The front bearing of a servo motor must not move endwise in its shield; this part holds its outer ring from inside the motor. Distances are from the bearing's inner face.
- Bearing 6205: the outer ring's face spans 45 to 52 mm in diameter and stands 0.15 mm proud of the shield's hub.
- Hub: four M3 threads on a 62 mm circle.
- Turning parts: a shaft collar of 35 mm from 2.5 mm on, and a ring of 70 mm from 6 mm on. Screw heads are 2.4 mm high.
- Fixed winding supports stand round it at a radius of 37.2 mm.
- Load: 80 N, the weight of rotor and pulley with the shaft pointing up.
- Temperature up to about 110 °C. 20,000 a year.

A flat washer does the job, so it is pierced and blanked from 2 mm galvanised sheet in a progressive die, then tumbled to take off the burr.

The bore of 45 mm covers the whole face of the outer ring and leaves 5 mm all round the turning collar. Because the bearing stands 0.15 mm proud, the screws pull the plate down onto the ring before it meets the hub. The ring is clamped, not just fenced in, and 80 N cannot shift it.

Thickness is a matter of the gap behind: 2 mm of plate and 2.4 mm of screw head leave 1.6 mm to the turning ring. An outside of 72 mm keeps 3.3 mm of metal beyond the 3.4 mm screw holes and passes inside the winding supports.

The model, in CadQuery:

```python
"""Bearing retainer."""

import cadquery as cq

CLEAR = {3: 3.4, 4: 4.5, 5: 5.5}
RETAINER_D, RETAINER_BORE, RETAINER_T, RETAINER_PCD = 72, 45, 2, 62

result = (
    cq.Workplane("XY")
    .circle(RETAINER_D / 2)
    .circle(RETAINER_BORE / 2)
    .polarArray(RETAINER_PCD / 2, 45, 360, 4)
    .circle(CLEAR[3] / 2)
    .extrude(RETAINER_T)
)
```
